This bare circuit board carries the electronics of a toy quadcopter and stiffens its four arms. Positions are in mm from the craft's centre, with the tail at −x.

Four motor cans, 6 across, pass upright through it at radius 36 on the diagonals. Screws of 1.2 mm pass at radius 24.5 on the same lines, where bosses 2.5 across clamp it from above and wells 4.1 across from below. The covers leave 14.8 from the centre to each side, 5.2 across the arms at their narrowest and 10.6 across round each motor.

Soldered to it are a slide switch with pegs at (−12.6, −1.8 ± 1.5), a charge socket with pins at (−11.3, 5.6 ± 0.63), cell leads 1 mm thick over the sleeve at (10.4, ±1.3), a 0.32 mm aerial wire at (10.2, 4.6), and two leads from each motor, 0.5 mm thick, on pads 2.4 long and 1.1 wide under its arm, at radius 29.2 and 0.9 to each side of the arm's middle. Each gram shortens the flight. We build 200,000 craft a year.

Glass epoxy, FR4, is stiff enough to brace the arms and carries the circuit as well. I keep it to 0.6 mm for mass and rout the outline from a panel.

The outline is a cross with arms 3.8 mm wide, inside the 5.2 mm that the covers leave. Hollow sides of 21.5 mm radius widen the arms into the middle, where the electronics need area, and pass 11.6 mm from the centre. Round each motor a ring of 9.2 mm with a 6.5 mm bore clears the can by 0.25 mm and keeps 1.35 mm of material.

A 1.4 mm screw hole would weaken a 3.8 mm arm, so each sits in a 5 mm eye, which also gives bosses and wells a full seat. A tail runs out to 14.5 mm and carries switch and socket near the cover's edge. The peg holes are 0.9 mm, the socket's 0.5 mm, the cell leads' 0.8 mm for their stripped ends, and the aerial's 0.5 mm.

The model, in CadQuery:

```python
"""Control board. The bare board, with its underside on z = 0."""

import math

import cadquery as cq

DIAGONAL = 72
ARMS = (45, 135, 225, 315)
SCREW_CIRCLE_R = 24.5
SCREW_HOLE_D = 1.4
BOARD_T, BOARD_ARM_W, BOARD_SIDE_R, BOARD_RING_D, BOARD_BORE_D, BOARD_EYE_D = 0.6, 3.8, 21.5, 9.2, 6.5, 5
BOARD_TAIL, BOARD_TAIL_Y, BOARD_CORNER = -14.5, (-6.4, 8.2), 1
CELL_HOLE_D, ANTENNA_HOLE_D = 0.8, 0.5
CELL_PADS = [(10.4, -1.3), (10.4, 1.3)]  # plus, minus
ANTENNA_PAD = (10.2, 4.6)
SWITCH_AT = (-12.6, -1.8)
SWITCH_PEG_PITCH, SWITCH_HOLE_D = 3, 0.9
SOCKET_AT = (-11.3, 5.6)
SOCKET_PITCH = 1.25
SOCKET_HOLE_D = 0.5


def on_arms(r):
    """The point on each arm at distance r from the centre."""
    return [(r * math.cos(math.radians(angle)), r * math.sin(math.radians(angle))) for angle in ARMS]


PODS = on_arms(DIAGONAL / 2)
SCREWS = on_arms(SCREW_CIRCLE_R)


def discs(places, diameter):
    """A disc of the board's thickness at each place."""
    return cq.Workplane("XY").pushPoints(places).circle(diameter / 2).extrude(BOARD_T)


def from_centre(edge):
    """Distance of an upright edge from the board's centre."""
    return math.hypot(edge.Center().x, edge.Center().y)


def board_blank():
    """A cross with hollow sides, an eye at each screw, a ring round each motor, and a tail for switch and socket."""
    tail = (
        cq.Workplane("XY")
        .center(BOARD_TAIL / 2, sum(BOARD_TAIL_Y) / 2)
        .rect(-BOARD_TAIL, BOARD_TAIL_Y[1] - BOARD_TAIL_Y[0])
        .extrude(BOARD_T)
        .edges("|Z")
        .fillet(BOARD_CORNER / 2)
    )
    return (
        cq.Workplane("XY")
        .rect(DIAGONAL, BOARD_ARM_W)
        .extrude(BOARD_T)
        .union(cq.Workplane("XY").rect(BOARD_ARM_W, DIAGONAL).extrude(BOARD_T))
        .rotate((0, 0, 0), (0, 0, 1), ARMS[0])
        .edges("|Z")
        .filter(lambda e: from_centre(e) < BOARD_ARM_W)
        .fillet(BOARD_SIDE_R)
        .union(discs(PODS, BOARD_RING_D))
        .edges("|Z")
        .filter(lambda e: abs(from_centre(e) - DIAGONAL / 2 + BOARD_RING_D / 2) < 1)
        .fillet(BOARD_CORNER)
        .union(discs(SCREWS, BOARD_EYE_D))
        .union(tail)
        .cut(discs(PODS, BOARD_BORE_D))
    )


SWITCH_PEGS = [(SWITCH_AT[0], SWITCH_AT[1] + k * SWITCH_PEG_PITCH / 2) for k in (-1, 1)]
SOCKET_PINS = [(SOCKET_AT[0], SOCKET_AT[1] + k * SOCKET_PITCH / 2) for k in (-1, 1)]

holes = [(SCREWS, SCREW_HOLE_D), (CELL_PADS, CELL_HOLE_D), ([ANTENNA_PAD], ANTENNA_HOLE_D), (SWITCH_PEGS, SWITCH_HOLE_D), (SOCKET_PINS, SOCKET_HOLE_D)]
board = board_blank()
for places, diameter in holes:
    board = board.cut(discs(places, diameter))

result = board
```
